Each channel of a 384-channel pipetting head needs a nozzle that holds a disposable tip and is also the barrel for a 1.5 mm piston, which makes 57,600 a year. It goes from above into a 3.2 mm bore through a 22 mm thick block and must leave the top 1.2 mm free for a seal ring that rests on it; measured from the block's underside, the piston's end moves between 18 mm above and 13 mm below, and a 4 mm stripper plate with 3.0 mm holes rests against the block and pushes tips off down to at least 16 mm below. Tips seat on a taper from 2.4 to 2.7 mm over 10 mm with about 1.5 N, and vapour or 70% ethanol may reach the metal.

Tip cone and barrel are one tube, so no joint between them can leak. The bore is 1.7 mm over a length of 36.8 mm, nearly 22 diameters. Drilling that 57,600 times a year would be slow, so it comes ready in drawn 316 tube, which withstands ethanol. The outside is plunge-ground in one go, which keeps cone and seat in line.

The piston has 0.1 mm all round and stays inside the tube over its whole stroke. The lower end lies 16 mm below the block, within the stripper's reach. A 1 mm lead-in from 2.2 mm finds the tip's mouth; the wall there is 0.25 mm, and 1.5 N on 1.5 mm² is only 1 MPa. The taper ends at least 1 mm below the resting stripper.

In the block the shank is 3.18 mm and slides in freely. Just the top 3.8 mm is ground to 3.22 mm and grips, so the press stroke is short.

CAD program (OpenSCAD, mm):

```openscad
// Nozzle. Tip cone and piston barrel in one tube; its top is the floor of the seal's gland.
// Heights count from the bench the machine stands on; the block's underside is at z = 212.

$fn = 96;

nozzle_z = 196;
nozzle_tip = 2.4;
nozzle_d = 2.7;
nozzle_cone = 11;
barrel_bore = 1.7;
block_z = 212;
seat_z = 229;
block_top = 234;
press = 0.02;
gland_d = 3.2;
gland_deep = 1.2;
nozzle_top = block_top - gland_deep;
barrel_d = gland_d - 0.02;
nozzle_profile = [
    [(nozzle_tip - 0.2) / 2, nozzle_z],
    [nozzle_tip / 2, nozzle_z + 1],
    [nozzle_d / 2, nozzle_z + nozzle_cone],
    [nozzle_d / 2, block_z + 0.5],
    [barrel_d / 2, block_z + 1.5],
    [barrel_d / 2, seat_z - 1],
    [(gland_d + press) / 2, seat_z],
    [(gland_d + press) / 2, nozzle_top]
];

module turned(profile) {
    rotate_extrude()
        polygon(profile);
}

turned(concat([[barrel_bore / 2, nozzle_z]], nozzle_profile, [[barrel_bore / 2, nozzle_top]]));
```
